- Cover for the end of a pallet cart's lifting deck; two per cart, 600 a year.
- Datum: deck lowered; x across from the middle, y outward along the cart, z up from the wheel plane.
- The deck ends at y 485. There its upper edge is at z 164 in the middle (x ±125) and rises to z 189 from x ±303 outward; the cover should carry this on. Tread strips on the deck, x ±307 to ±467, stand up to z 193 and end at y 483.
- Steel supports lie underneath with their tops at z 185.8: x ±312 to ±320 and ±443.5 to ±455.5, out to y 536. Under the middle (x ±125) lies a steel shelf with its top at z 161.
- A pallet's end runner may put 4.9 kN on the cover, half on each side.
- Fixing: four M6 threads at x ±127 and ±381, z 140, in a steel face at y 542.8 that leans inward 3° as it rises.
- A sensor, 40 across x and 15 along y, looks up at (0, 504).
- Limits: x ±478, y 550; lower edge not under z 128.
- Forklift knocks, dust.

A wide, shallow shell with a soft dip in the middle suits vacuum forming: 600 a year hardly justify an injection mould this wide. ABS forms well and takes knocks. Two caps are formed back to back and parted, so each comes out with its inner side open. A router then cuts the notch and holes.

The shell is 948 wide, 59 long and 59 high, with a wall of 3.1 mm on top and 1.9 mm at the sides. Its sides lean 3° to leave the mould, which also matches the fixing face. The bends of the dip have radii near 120 and the upper edges 6, so the sheet isn't drawn over sharp corners.

The wall can't carry a pallet by itself. Its top is at z 189, so its inside lies only 0.1 mm above the steel supports. They take 2.45 kN a side on about 900 mm², or 2.7 MPa in the plastic.

The notch is 44 wide and reaches y 516, clear of the sensor all round. The screw holes are 8.5 for M6, so the cap can be shifted into line. The washers sit on the flat face, as spot faces would thin the wall further.

Forming can't give a wall of 3.1 mm all over. Over a male mould the top stays near the sheet's thickness, but with 100 mm of free sheet round the mould, sides 59 deep thin to about 100 / 159 of it, or 1.9 mm. So the drawing asks for 3.1 mm on top and shows the sides at 1.9 mm, with 1.5 mm as the least. The mould shapes the inside, so the sides lose their 1.2 mm on the outside, and the cap still lies 0.1 mm off the steel fixing face.

The part in FreeCAD (millimetres):

```python
"""End cap. Its origin is at the brief's y 486.5 and z 130, and y runs inward here."""

import math
import FreeCAD as App
import Part
from FreeCAD import Vector

DECK_X = 475
SHOULDER_Z = 189
DISH_Z = 164
SKIRT_Z = 130
DISH_X, FLAT_X = 303, 125
PANEL_T = 3
NOTCH_W = 44
NOTCH_TO = 516
NOTCH_R = 3
CAP_Y, CAP_L, CAP_T, CAP_DRAFT, CAP_CORNER, CAP_EDGE, CAP_BLEND = 486.5, 60, 3.1, 3, 15, 6, 120
CAP_H, CAP_HOLE, CAP_SCREW_Z, CAP_SCREWS = SHOULDER_Z - SKIRT_Z, 8.5, 140, (-381, -127, 127, 381)
CAP_SIDE_T = 1.9  # the sheet thins to about this down the sides; at least 1.5 there
CAP_PLANE = App.Placement(
    Vector(0, -CAP_L + (CAP_SCREW_Z - SKIRT_Z) * math.tan(math.radians(CAP_DRAFT)), CAP_SCREW_Z - SKIRT_Z),
    App.Rotation(Vector(1, 0, 0), 90 - CAP_DRAFT))


def both_ways(points):
    """A half outline and its mirror image."""
    return [*points, *[(-p[0], *p[1:]) for p in reversed(points)]]


def outline(points, z=0):
    """A closed wire through (x, y) or (x, y, corner radius)."""
    corners = [Vector(p[0], p[1], z) for p in points]
    runs = []  # start, middle and end of each corner
    for i, corner in enumerate(corners):
        if len(points[i]) < 3:
            runs.append((corner, None, corner))
            continue
        radius = points[i][2]
        back = (corners[i - 1] - corner).normalize()
        ahead = (corners[(i + 1) % len(corners)] - corner).normalize()
        half = back.getAngle(ahead) / 2
        reach = radius / math.tan(half)
        middle = corner + (back + ahead).normalize() * (radius / math.sin(half) - radius)
        runs.append((corner + back * reach, middle, corner + ahead * reach))
    edges = []
    for i, (start, middle, end) in enumerate(runs):
        edges.append(Part.LineSegment(runs[i - 1][2], start).toShape())
        if middle is not None:
            edges.append(Part.Arc(start, middle, end).toShape())
    return Part.Wire(edges)


def oblong(x0, x1, y0, y1, radius, z=0):
    return outline([(x, y, radius) for x, y in ((x0, y0), (x1, y0), (x1, y1), (x0, y1))], z)


def cap_body(wall=0, below=0, thinned=0):
    """Two end caps back to back, as they are formed; with wall, the room inside. thinned: what the sides lose on the outside."""
    lean, seam = math.tan(math.radians(CAP_DRAFT)), 10
    grow, top, low = below * lean - wall - thinned, CAP_H - wall, DISH_Z - PANEL_T + CAP_T - SKIRT_Z - wall
    height = top + below + 5
    sections = []
    for z, g in ((-below, grow), (-below + height, grow - height * lean)):
        sections.append(oblong(-DECK_X - g, DECK_X + g, -CAP_L - g, CAP_L + seam + g, CAP_CORNER + g, z))
    body = Part.makeLoft(sections, True, True)

    dish = both_ways([(FLAT_X, low, CAP_BLEND + wall), (DISH_X, top, CAP_BLEND - wall), (DECK_X + 10, top), (DECK_X + 10, top + 10)])
    face = Part.Face(outline(dish)).rotated(Vector(0, 0, 0), Vector(1, 0, 0), 90)
    face = face.translated(Vector(0, -2 * CAP_L, 0))
    body = body.cut(face.extrude(Vector(0, 4 * CAP_L, 0)))

    # the rim of the roof, without the edges that run across it
    rim = []
    for e in body.Edges:
        c = e.CenterOfMass
        if c.z > low - 1 and (abs(c.y - seam / 2) > 1 or abs(c.x) > DISH_X + 50):
            rim.append(e)
    return body.makeFillet(CAP_EDGE - wall, rim)


cap = cap_body(thinned=CAP_T - CAP_SIDE_T)
cap = cap.cut(cap_body(CAP_T, 1))
cap = cap.common(Part.makeBox(2 * DECK_X, 2 * CAP_L, 2 * CAP_H, Vector(-DECK_X, -2 * CAP_L, -CAP_H / 2)))

notch = Part.Face(oblong(-NOTCH_W / 2, NOTCH_W / 2, CAP_Y - NOTCH_TO, 10, NOTCH_R))
cap = cap.cut(notch.extrude(Vector(0, 0, CAP_H)))

inward = CAP_PLANE.Rotation.multVec(Vector(0, 0, -1))
for x in CAP_SCREWS:
    cap = cap.cut(Part.makeCylinder(CAP_HOLE / 2, 10, CAP_PLANE.multVec(Vector(x, 0, 0)), inward))

result = cap
Part.show(result)
```
